- Two jobs in a prosthetic hand: it anchors one end of a small tension spring, and ties a plastic side cover to a metal arm.
- Datum: the arm's face, with the post standing square on it.
- Arm: 4 mm thick, with a 2.7 mm hole for an M2.5 screw from behind.
- Cover: its inner floor is 11.5 mm from the arm and holds an M3 threaded insert 4 mm long, in a blind hole 4.8 mm deep.
- Spring: pulls sideways with up to 3.3 N in a plane 8.7 mm from the arm. Its end loop is of 0.4 mm wire, 2.7 mm inside. It is hooked on last and must not wander along the post.
- Inside a glove, dry. The post stands still, but the spring's pull swings by about 45° round it each time the hand opens or closes, and the loop turns on it.
- We need 150 a year.

The post is round throughout and lightly loaded, so it is turned in one piece from free-cutting steel.

Its length from arm to cover is 11.5 mm, and it spaces the two as it ties them. The cover end is an M3 stud 4.2 mm long. Its first 1.1 mm is a relief, so the 5 mm collar seats fully against the insert. The arm end is 4 mm in diameter and tapped M2.5, 5.3 mm deep. Drilled hole and point end before the groove begins, so the groove's core stays solid.

The groove is 2 mm wide and 2.4 mm in diameter, centred 8.7 mm from the arm. The 2.7 mm loop drops into it and lies in the plane of the pull. The 4 mm body on one side and the collar on the other keep the loop from wandering.

The model, in FreeCAD:

```python
"""Spring post. Takes the spring's hook, and ties the side cover to the thumb arm.
The arm's face is at z = 9.5, and z runs from there toward the cover."""

import math
import FreeCAD as App
import Part
from FreeCAD import Vector

FORK_SLOT_X = (17.1, 19.3)
POST_D = 4
POST_COLLAR_D = 5
POST_GROOVE = (2.4, 2)
POST_THREAD_L = 4.2
POST_RELIEF = (2.3, 1.1)
POST_TAP_DEEP = 5.3
ARM_X = (5.5, 9.5)
SPRING_ROOM_X = 21


def spun(profile):
    """A turned shape of corners (diameter, z), about the z axis."""
    points = [Vector(d / 2, 0, z) for d, z in profile]
    face = Part.Face(Part.makePolygon(points + points[:1]))
    return face.revolve(Vector(0, 0, 0), Vector(0, 0, 1), 360)


def hole(d, mouth, end, point=0):
    """A hole from mouth to end, with the point of a drill of that diameter."""
    way = math.copysign(1, end - mouth)
    return spun([(0, mouth), (d, mouth), (d, end), (0, end + way * 0.3 * point)])


PITCH = {1.6: 0.35, 2: 0.4, 2.5: 0.45, 3: 0.5}
TAP_DRILL = {1.6: 1.25, 2: 1.6, 2.5: 2.05, 3: 2.5}
SPARE = 2


def tapped(d, mouth, end):
    """A blind thread from mouth to end, with its drilled hole."""
    thread = hole(d, mouth, end)
    drilled = hole(TAP_DRILL[d], mouth, end + math.copysign(SPARE * PITCH[d], end - mouth), point=TAP_DRILL[d])
    return thread.fuse(drilled)


REACTION_X = sum(FORK_SLOT_X) / 2

(groove, wide), (neck, long), top = POST_GROOVE, POST_RELIEF, SPRING_ROOM_X
post = spun([(0, ARM_X[1]), (POST_D, ARM_X[1]), (POST_D, REACTION_X - wide / 2), (groove, REACTION_X - wide / 2), (groove, REACTION_X + wide / 2), (POST_COLLAR_D, REACTION_X + wide / 2),
             (POST_COLLAR_D, top), (neck, top), (neck, top + long), (3, top + long), (3, top + POST_THREAD_L - 0.4), (2.2, top + POST_THREAD_L), (0, top + POST_THREAD_L)])
post = post.cut(tapped(2.5, ARM_X[1], ARM_X[1] + POST_TAP_DEEP))

result = post.removeSplitter()
Part.show(result)
```
